At the front of a crawler's track one fixed axle carries both the idler wheel and the swinging arm of the front road wheel. From the outer face of the slide it stands on, which has a 20 mm bore and four M6 threads on a 48 mm circle, the arm's two flanged bushes of 20 mm bore take up 12.2 to 51.2 mm, the idler's 6203 bearings (17 mm bore, 12 wide) start at 55.2 and 131.2 mm, and the idler's cap closes the space at 147 mm. The arm swings 15°. A jammed track pulls the idler with 3.3 kN at 103 mm, while the front wheel adds 1.2 kN at right angles at the same distance; it works in mud, and 100 are made a year.

Strength at the root decides this part. The two loads combine to 3.5 kN, and the 20 mm journal begins 91 mm from their line: 320 N m, or about 410 MPa. C45 would yield there, so the axle is 42CrMo4, turned between chuck and centre and zinc-plated.

A 5 mm long spigot centres it in the slide, and a 62 mm flange takes four M6 screws. The flange is only 5 mm thick at the screws, so that their 6 mm heads stay below the arm. A 32 mm shoulder inside them rises to 12.1 mm, where the first bush runs.

Beyond the arm comes a circlip groove, then a step down to 17 mm that stops the idler's inner bearing. A second groove behind the outer bearing holds the wheel. The end stops at 146.2 mm, just short of the cap.

The model, in build123d:

```python
"""Idler axle."""

from build123d import *

CLEAR = {3: 3.4, 4: 4.5, 5: 5.5, 6: 6.6, 8: 9, 10: 11}  # ISO 273 clearance holes
LEAD = 0.5  # lead-in chamfer
RUN = 0.04  # play of a journal in its bush
END_PLAY = 0.2
TRACK_Y = 305
WHEEL_W = 100
WHEEL_Y = TRACK_Y - WHEEL_W / 2
BEARINGS = {"6001": (12, 28, 8, 17.1), "6203": (17, 40, 12, 24.4), "6205": (25, 52, 15, 33.6)}  # ISO 15: bore, outside, width, over the inner ring
BEARING_IN, BEARING_OUT, AXLE_END = 2, 90, 93  # along a wheel, from its inner face
CIRCLIPS = {8: (7.6, 0.8, 3.2), 10: (9.6, 1, 3.3), 12: (11.5, 1, 3.3), 17: (16.2, 1, 3.8), 20: (19, 1.2, 4)}  # DIN 471: groove, thickness, lugs
HULL_Y = 190
SIDE_T = 6
ARM_T = 17
ARM_Y = 236
FRONT_HUB_IN = 19
BUSH_D = 20
BUSH_T = 3
STUB_FLANGE = 62
STUB_PCD = 48
STUB_PILOT = 20
STUB_BODY = 32
SLIDE_T = 12 - END_PLAY


def half(*corners):
    """Half a section through the z axis. A corner is (diameter, z), or (diameter, z, chamfer)."""
    with BuildSketch(Plane.XZ) as section:
        Polygon(*[(c[0] / 2, c[1]) for c in corners], align=None)
        for d, z, size in [c for c in corners if len(c) == 3]:
            chamfer(section.vertices().sort_by_distance((d / 2, z))[0], size)
    return section.sketch


def groove(shaft, at):
    """The corners of a circlip's groove that begins at z = at."""
    floor, thickness, _ = CIRCLIPS[shaft]
    return [(shaft, at), (floor, at), (floor, at + thickness + 0.1), (shaft, at + thickness + 0.1)]


def journal(diameter, face):
    """The end of an axle that carries a wheel whose inner face is at z = face."""
    return [*groove(diameter, face + BEARING_OUT + 0.1), (diameter, face + AXLE_END, LEAD), (0, face + AXLE_END)]


IDLER_FLANGE_T = ARM_Y - FRONT_HUB_IN - BUSH_T - END_PLAY / 2 - HULL_Y - SLIDE_T
IDLER_SCREW_GRIP = 5

root = HULL_Y + SLIDE_T
face, clip, pin, bore = WHEEL_Y - root, ARM_Y + ARM_T + END_PLAY / 2 - root, BUSH_D - RUN, BEARINGS["6203"][0]
with BuildPart() as axle:
    revolve(half((0, 1 - SIDE_T), (STUB_PILOT - 0.05, 1 - SIDE_T, LEAD), (STUB_PILOT - 0.05, 0), (STUB_FLANGE, 0, LEAD), (STUB_FLANGE, IDLER_SCREW_GRIP, LEAD), (STUB_BODY, IDLER_SCREW_GRIP),
                 (STUB_BODY, IDLER_FLANGE_T, LEAD), (pin, IDLER_FLANGE_T),
                 *[(min(d, pin), z) for d, z in groove(BUSH_D, clip)], (pin, face + BEARING_IN, 0.3), (bore, face + BEARING_IN), *journal(bore, face)), Axis.Z)
    with PolarLocations(STUB_PCD / 2, 4, 45):
        Hole(CLEAR[6] / 2)

result = axle.part
```
